- Closes the top and front of either end of a pallet shuttle against splinters and knocks. One design serves both ends; 600 a year.
- Datum: shuttle centre, rail top; X toward the end.
- Bumper: front face at X 598, M5 threads at Y ±130 and ±385, Z 65. Its corners can prop a cover at Z 121.
- Two lifting strips, Y ±290 to ±408, reach X 542 and rise past this part.
- Flat centre cover: top at Z 117.5, edge at X 484; it must be overlapped. At one end its tongue, within Y ±128, runs on under this part to X 586, with screw heads up to Z 119.7.
- Side panels turn inward 30° from X 488, Y ±490 to X 599, Y ±426; top edge Z 102.
- Keep open: an upward sensor at X 538, Y +218 or −218 depending on the end; forward ports of 16 mm at Y ±320, Z 70 and Y −40, Z 81.5; M8 towing threads at Y ±385, Z 43.
- Pallets can lie at Z 132.
- The aisle wheels' drive chains run beneath whenever the shuttle travels: X 539 to 571, tops near Z 82 at the upward sensor's Y.

The part has to close the gaps between its neighbours and still come off for service, so I fold it from one 2 mm DC01 sheet. Laser cutting and six bends need no press tool at 600 a year. Powder coating protects it.

The top lies at Z 123, 9 mm below a resting pallet. Its inner edge is bent down 7° over 27 mm, which brings it about 3 mm lower, onto the centre cover. Notches leave 3 mm round each strip.

A 90° bend forms the front wall, which reaches down to Z 27 and takes four M5 screws. At each corner a 25 mm facet, bent 50°, comes down to the side panel's top edge.

The sensor slots are the same on both sides, because the sensor changes sides between the ends. The front ports are 21 mm, so the sheet stays clear of the 16 mm openings behind. The top has no other slots, and these two are only 24 mm long (206 to 230 mm from the centre line), because the drive chains run about 40 mm below, where ISO 13857 asks for 100 mm behind a 12 mm slot. Under one, the sensor stops fingers and all but thin splinters. The other would let in splinters and fingers, so a steel plate of 50 x 30 x 1 mm is glued under it once the part's end is known; it overlaps the slot by 9 mm all round. The plate is a separate piece, and the model below shows the sheet alone.

The part in build123d (millimetres):

```python
"""Shoulder. Z = 0 is its top face, at Z 123 over the rail; Z points down, and Y is the reverse of the brief's."""

from functools import cache
from math import cos, dist, radians, sin, tan
from typing import NamedTuple
from build123d import *

BOTH = (-1, 1)
UP = (0, 0, 1)
HALF_LENGTH, HALF_WIDTH = 600, 490
FASCIA_END = 485.5
FASCIA_CORNER = 488
WING_ANGLE = 30
WING_TOP = 102
WING_FOOT = 27
SHOULDER_T, SHOULDER_TOP, SHOULDER_HALF = 2, 123, 423
LIP_X, LIP_ANGLE, LIP_LENGTH = 503, 7, 27
FACET_ANGLE, FACET_LENGTH, FACET_SPAN = 50, 25, (9, 133.5)
SLOT_X, SLOT_WIDE, SLOT_SPAN = 538, 12, (206, 230)   # one on each side; a glued plate closes the one without a sensor
SHOULDER_SCREWS = [(y, 65) for y in (-385, -130, 130, 385)]
STRIP_Y = 349
STRIP_HALF = 542
STRIP_WIDE = 118
STRIP_CLIP = (22, 16)
BUMPER_T = 6
END_EYE_Y, END_EYE_Z = 320, 70              # an obstacle sensor behind one port, a rescue socket behind the other
TOW_POINTS = [(s * 385, 43) for s in BOTH]  # M8 threads for DIN 580 towing eyes
RANGE_Y, RANGE_Z, RANGE_TILT = 40, 78, 10   # a distance sensor behind the third port, tilted up; its beam passes under a carried pallet and meets a stored one's middle block 0.4 to 1.2 m ahead
RANGE_BACK = 14


def corners(size, centre=(0, 0)):
    return [(centre[0] + i * size[0] / 2, centre[1] + j * size[1] / 2) for i in BOTH for j in BOTH]


def outline(points, radius=0):
    """A face through corner points; a third number rounds that corner, radius rounds the others."""
    face = Face(Wire.make_polygon([p[:2] for p in points]))
    face = face if face.normal_at().Z > 0 else -face
    for p in points:
        if r := (p[2] if len(p) > 2 else radius):
            face = face.fillet_2d(r, [face.vertices().sort_by_distance(p[:2])[0]])
    return face


def disc(d, centre=(0, 0)):
    return Face(Wire.make_circle(d / 2, Plane((*centre, 0))))


def window(size, centre=(0, 0), radius=3):
    a, b, c, d = corners(size, centre)
    return outline([a, c, d, b], radius)


def pierced(face, openings):
    return face.cut(*openings).face()


class Bend(NamedTuple):
    """A bend of one thickness' radius along a to b in the blank; the flange lies to its left and folds up."""
    a: tuple
    b: tuple
    angle: float


K_FACTOR = 0.38


def allowance(angle, t):
    return radians(angle) * (1 + K_FACTOR) * t


def deduction(angle, t):
    """How much shorter the blank is than the two outside legs of a bend."""
    return 4 * t * tan(radians(angle / 2)) - allowance(angle, t)


def folded(blank, t, bends):
    """Adds the blank, folded from its face on the right of the first bend, to the part that is being built."""
    frames = [Plane((*b.a, 0), Vector(b.b) - Vector(b.a), UP).location for b in bends]
    zones = [f * window((dist(b.a, b.b), allowance(b.angle, t)), (dist(b.a, b.b) / 2, 0), 0) for f, b in zip(frames, bends)]
    panels = (blank.cut(*zones)).faces()
    beside = lambda point: min(range(len(panels)), key=lambda k: panels[k].distance_to(point))
    lies, solids = {}, []
    for bend, frame_, zone in zip(bends, frames, zones):
        half = allowance(bend.angle, t) / 2
        hinge = Axis((0, -half, 2 * t), (1, 0, 0))
        swing = frame_ * Pos(0, -half, 2 * t) * Rot(X=bend.angle) * Pos(0, -half, -2 * t) * frame_.inverse()
        for strip in (blank & zone).faces():
            box = (frame_.inverse() * strip).bounding_box()
            root, flange = (beside((frame_ * Pos(box.center().X, k * (half + 0.1))).position) for k in BOTH)
            lies[flange] = lies.setdefault(root, Location()) * swing
            section = Face(Wire.make_polygon([(box.min.X, -half, 0), (box.max.X, -half, 0), (box.max.X, -half, t), (box.min.X, -half, t)]))
            solids.append(lies[root] * frame_ * Solid.revolve(section, bend.angle, hinge))
    add(solids + [place * Solid.extrude(panels[k], (0, 0, t)) for k, place in lies.items()])


def sheet(blank, t, bends):
    with BuildPart() as part:
        folded(blank, t, bends)
    return part.part


WALL_BEND = HALF_LENGTH - deduction(90, SHOULDER_T) / 2
WALL_HALF, NOTCH = 405, (STRIP_HALF + 3, STRIP_Y - STRIP_WIDE / 2 - 3, STRIP_Y + STRIP_WIDE / 2 + 3)
SHOULDER_EDGE, EAR_TIP = FASCIA_END + 2, 464
END_PORTS = [(s * END_EYE_Y, END_EYE_Z) for s in BOTH]
RANGE_PORT = RANGE_Y, round(RANGE_Z + (RANGE_BACK + BUMPER_T) * tan(radians(RANGE_TILT)), 1)


def facet_at(run, down, side=1):
    """A point of the shoulder's blank: run along the corner facet's bend, down across it."""
    a, back = radians(WING_ANGLE), FACET_LENGTH * cos(radians(FACET_ANGLE)) + deduction(FACET_ANGLE, SHOULDER_T) / 2
    return FASCIA_CORNER + run * cos(a) + (down - back) * sin(a), side * (HALF_WIDTH - run * sin(a) + (down - back) * cos(a))


def wall_at(z):
    return WALL_BEND - deduction(90, SHOULDER_T) / 2 + SHOULDER_TOP - z


SHOULDER_BENDS = [
    Bend((LIP_X, -NOTCH[1]), (LIP_X, NOTCH[1]), LIP_ANGLE),
    Bend((LIP_X + 0.5, NOTCH[2] - 2), (SHOULDER_EDGE + 1.5, EAR_TIP + 2), LIP_ANGLE),
    Bend((SHOULDER_EDGE + 1.5, -EAR_TIP - 2), (LIP_X + 0.5, 2 - NOTCH[2]), LIP_ANGLE),
    Bend(facet_at(FACET_SPAN[0] + 3, 0), facet_at(FACET_SPAN[1], 0), FACET_ANGLE),
    Bend(facet_at(FACET_SPAN[1], 0, -1), facet_at(FACET_SPAN[0] + 3, 0, -1), FACET_ANGLE),
    Bend((WALL_BEND, WALL_HALF), (WALL_BEND, -WALL_HALF), 90),
]


def shoulder_blank():
    hem, first, last = FACET_LENGTH - deduction(FACET_ANGLE, SHOULDER_T) / 2, FACET_SPAN[0] + 3, FACET_SPAN[1]
    ear_root, ear_tip = Vector(SHOULDER_BENDS[1].a), Vector(SHOULDER_BENDS[1].b)
    run = (ear_tip - ear_root).normalized()
    ear = lambda along, out: tuple(ear_root + run * along + Vector(-run.Y, run.X) * out)[:2]
    span = (ear_tip - ear_root).length
    half = [
        (LIP_X - LIP_LENGTH, NOTCH[1], 2), (NOTCH[0] - STRIP_CLIP[0], NOTCH[1]), (NOTCH[0], NOTCH[1] + STRIP_CLIP[1], 4),
        (NOTCH[0], NOTCH[2] - STRIP_CLIP[1], 4), (NOTCH[0] - STRIP_CLIP[0], NOTCH[2]), (LIP_X + 2, NOTCH[2]),
        ear(2, -0.5), ear(2, 0.5), (SHOULDER_EDGE, NOTCH[2]), ear(span - 2, 1), ear(span - 2, -1),
        facet_at(first, -1.5), facet_at(first, 1.5), facet_at(0, hem), (*facet_at(last - 4.5, hem), 1), facet_at(last, 1.5), facet_at(last, -1.5),
        (WALL_BEND - 3, WALL_HALF), (WALL_BEND + 2, WALL_HALF), (wall_at(WING_TOP + 1), SHOULDER_HALF), (wall_at(WING_FOOT), SHOULDER_HALF, 2)]
    edge = outline([*half, *[(p[0], -p[1], *p[2:]) for p in reversed(half)]])
    slots = [outline([(SLOT_X + i * SLOT_WIDE / 2, s * (SLOT_SPAN[j] - i * SLOT_WIDE / 3)) for i, j in ((-1, 0), (1, 0), (1, 1), (-1, 1))])
             for s in BOTH]
    return pierced(edge, [*slots, *[disc(d, (wall_at(z), y)) for d, points in ((21, [*END_PORTS, RANGE_PORT]), (10, TOW_POINTS), (6, SHOULDER_SCREWS)) for y, z in points]])


@cache
def make_shoulder():
    return sheet(shoulder_blank(), SHOULDER_T, SHOULDER_BENDS)


result = make_shoulder()
```
